The sleeve is the fixed half of a pump's main air valve. Everything is measured from its middle.

Outside it is a plastic body bored 17, which opens to 17.8 beyond ±28.3. The body has ports at 0 (supply), ±10 (air chambers) and ±20 (exhaust), each about 3 wide, which reach the bore from front or rear. Signal air enters at ±30 and has to reach the sleeve's ends. Rubber rings, 17.4 outside and 7 inside, press on the ends at ±33 and hold the sleeve in place. Each ring is cut through on one side by a gap 3 wide, which lets signal air from the sleeve's outside into its bore.

Inside, a hardened steel spool about 11 across slides 3.5 either way and seals by its fit alone, with 0.01 of play. Its lands are 4 wide and stand over the ±10 ports at mid-travel.

Neighbouring ports must not leak into each other at 7 bar. The air is damp, filtered to 5 micron. The sleeve should go in at any angle. We need 8,000 a year.

A fit of 0.01 has to last for millions of strokes in damp air, so the sleeve is 420 stainless, turned, drilled, hardened and ground. The 11 mm bore runs straight through and can be ground in one holding.

Six O-rings, 14.5 × 1.5, part the ports. Their grooves at ±5, ±15 and ±25 have 14.6 roots, which leaves 1.2 to the body's bore and squeezes the cord 20%. The outside is 16.9, an easy slide.

At each port a groove 4 wide runs all round, with four 3 mm holes in it. Air finds a way in whatever the sleeve's angle, through 28 mm² in all. The holes are narrower than the spool's 4 mm lands, which can therefore close them. The wall under the grooves is 1.8.

From ±28 outward the sleeve is turned down to 15.5. That leaves a ring 1.15 wide in which signal air reaches the ends.

The model, in OpenSCAD:

```openscad
// Valve sleeve.

$fn = 96;

PORT_STEP = 10;
SIGNAL_Z = 30;
BODY_BORE = 17;
SLEEVE_END = 33;
SLEEVE_BORE = 11;
SLEEVE_HOLE = 3;
GLAND_DEPTH = 1.2;
GROOVE_W = 2;
eps = 0.01;

MAIN_PORTS = [for (i = [-2:2]) i * PORT_STEP];
MAIN_RINGS = [for (i = [-3:2]) (i + 0.5) * PORT_STEP];
SLEEVE_D = BODY_BORE - 0.1;
SLEEVE_ROOT = BODY_BORE - 2 * GLAND_DEPTH;
SLEEVE_NOSE = 15.5;
// (middle, width, root diameter)
SLEEVE_GROOVES = concat(
    [for (z = MAIN_RINGS) [z, GROOVE_W, SLEEVE_ROOT]],
    [for (z = MAIN_PORTS) [z, 4, SLEEVE_ROOT]]
);
SLEEVE_SHOULDER = SIGNAL_Z - 2;

// Half section of a tube, centred on z = 0.
module wall(bore, d, end) {
    translate([bore / 2, -end])
        square([(d - bore) / 2, 2 * end]);
}

module grooves(d, grooves) {
    for (g = grooves)
        translate([g[2] / 2, g[0] - g[1] / 2])
            square([(d - g[2]) / 2 + eps, g[1]]);
}

module cross_holes(heights, d) {
    for (z = heights, a = [0, 90])
        translate([0, 0, z])
            rotate([90, 0, a])
                cylinder(d = d, h = 20, center = true);
}

difference() {
    rotate_extrude()
        difference() {
            union() {
                wall(SLEEVE_BORE, SLEEVE_NOSE, SLEEVE_END);
                wall(SLEEVE_BORE, SLEEVE_D, SLEEVE_SHOULDER);
            }
            grooves(SLEEVE_D, SLEEVE_GROOVES);
        }
    cross_holes(MAIN_PORTS, SLEEVE_HOLE);
}
```
